Four of these let a site crane pick up an empty coating vehicle of up to 600 kg from a spreader, so the pull is upright and comes to 3 kN each when only two ropes are tight. Each stands on top of a steel frame tube, 30 × 30 mm with 3 mm walls, that runs fore and aft, and takes a shackle with a pin of up to 20 mm while the hood is open. Measured from the middle of the tube's top, the closed hood passes 58 mm above and falls outward at 45 degrees; the place is damp, and 400 are needed a year.

The lug has to carry 3 kN and still vanish under a closed hood. It is laser cut from 12 mm S235, which welds straight to the tube and is powder coated with the frame.

A 24 mm hole takes the 20 mm pin with play. The eye round it has a radius of 24, which leaves 12 mm of metal on each side: 3,000 N / (24 × 12 mm²) = 10 MPa, far below the yield of 235.

The outline widens from the eye to a foot 60 mm long, so the pull is spread along the tube's thin wall. The top is 48 mm up. At the lug's outer face, 6 mm from the middle, the hood is 52 mm up, so 4 mm remain.

CAD program (CadQuery, mm):

```python
"""Lifting lug. For a sling from a spreader, or a lashing strap, with the hood's lids open."""

import math
import cadquery as cq

LIFTING_LUG_R = 24


def polar(radius, angle, about=(0, 0)):
    return about[0] + radius * math.cos(math.radians(angle)), about[1] + radius * math.sin(math.radians(angle))


# The sloping sides run from the ends of the base, tangent to the round top.
turn = 90 - 2 * math.degrees(math.atan2(LIFTING_LUG_R, 30))
y, z = polar(LIFTING_LUG_R, turn, (0, LIFTING_LUG_R))

lug = (
    cq.Workplane("YZ")
    .moveTo(-30, 0)
    .lineTo(30, 0)
    .lineTo(y, z)
    .threePointArc((0, 2 * LIFTING_LUG_R), (-y, z))
    .close()
    .moveTo(0, LIFTING_LUG_R)
    .circle(24 / 2)
    .extrude(12 / 2, both=True)
)

result = lug
```
